A flanged ball bearing carries the thrust of each lead screw in a foam cutter: 150 N running, 400 N in a stall, in both directions. Its 19 mm body sits in a 2 mm steel wall. Its flange, 22 mm across and 1.5 mm thick, lies against the wall's inner face. Design what keeps it there.

Taking the screw axis and that inner face as datum:
- Two M3 × 8 screws with 0.5 mm washers come through the wall from outside, 14 mm either side of the axis.
- An M6 lock nut, 10 mm across flats, turns with the bearing's 10 mm inner ring and must stay clear.
- Four 8.5 mm access holes in the wall, on the corners of a 31 mm square, each 45° round from a screw, must stay open.
- A coupling turns 10 mm away from the face.

Indoor use, 240 a year.

The flange must be pinched, not merely enclosed, or the screw would have end play. A ring with a recess 22 mm across and 1.4 mm deep does that only on a flange of exact size: it meets the 1.5 mm flange 0.1 mm before it reaches the wall. A stock bearing's flange may be 0.3 mm wider, and then such a ring does not go over it, or 0.12 mm thinner, and then the screw has 0.02 mm of end play. So the recess is 22.4 mm across and 1.2 mm deep, which still pinches the thinnest flange by 0.18 mm.

The access holes come within 17.7 mm of the axis, and the play in the recess lets the ring sit 0.2 mm off it, so the outside is 34.5 mm, a radius of 17.25. A 17 mm bore clears the lock nut and inner ring, and still covers at least 2.3 mm of the flange all round.

The two M3 threads are in the ring itself, so there are no loose nuts to hold behind the wall. It is 6 mm thick, and the screws reach 5.2 mm into it. In a stall each carries 200 N.

Turning suits the round shape, and 11SMnPb30 cuts and taps cleanly. The threads are drilled and tapped in a jig, and the ring is blackened against rust.

The model, in FreeCAD:

```python
"""Retainer. Its recess, in the face at z = 0, holds the flange of the screw's bearing against the wall, whose inner face is at z = 0.3."""

import FreeCAD as App
import Part
from FreeCAD import Vector

SPIGOT_CHAMFER = 0.3
BEARING_FLANGE_D = 22
BEARING_FLANGE = 1.5
RETAINER_D, RETAINER_BORE, RETAINER_THICK = 34.5, 17, 6
RETAINER_PLAY = 0.4  # a stock flange may be 0.3 wider
RETAINER_PINCH = 0.3  # it bears on the bearing's flange before it meets the wall, even on a flange 0.12 thinner
RETAINER_RECESS = (BEARING_FLANGE_D + RETAINER_PLAY, BEARING_FLANGE - RETAINER_PINCH)
RETAINER_HOLES, RETAINER_SCREW = 28, 3

bottom = Vector(0, 0, -RETAINER_THICK)
retainer = Part.makeCylinder(RETAINER_D / 2, RETAINER_THICK, bottom)
retainer = retainer.cut(Part.makeCylinder(RETAINER_BORE / 2, RETAINER_THICK, bottom))
retainer = retainer.cut(
    Part.makeCylinder(RETAINER_RECESS[0] / 2, RETAINER_RECESS[1], Vector(0, 0, -RETAINER_RECESS[1]))
)

circles = [e for e in retainer.Edges if isinstance(e.Curve, Part.Circle)]
rims = [e for e in circles if abs(e.Curve.Radius - RETAINER_D / 2) < 1e-4]
rims += [
    e for e in circles
    if abs(e.Curve.Radius - RETAINER_RECESS[0] / 2) < 1e-4 and abs(e.Curve.Center.z) < 1e-4
]
retainer = retainer.makeChamfer(SPIGOT_CHAMFER, rims)

for y in (-RETAINER_HOLES / 2, RETAINER_HOLES / 2):
    retainer = retainer.cut(
        Part.makeCylinder(RETAINER_SCREW / 2, RETAINER_THICK + 2, Vector(0, y, -RETAINER_THICK - 1))
    )

result = retainer
Part.show(result)
```
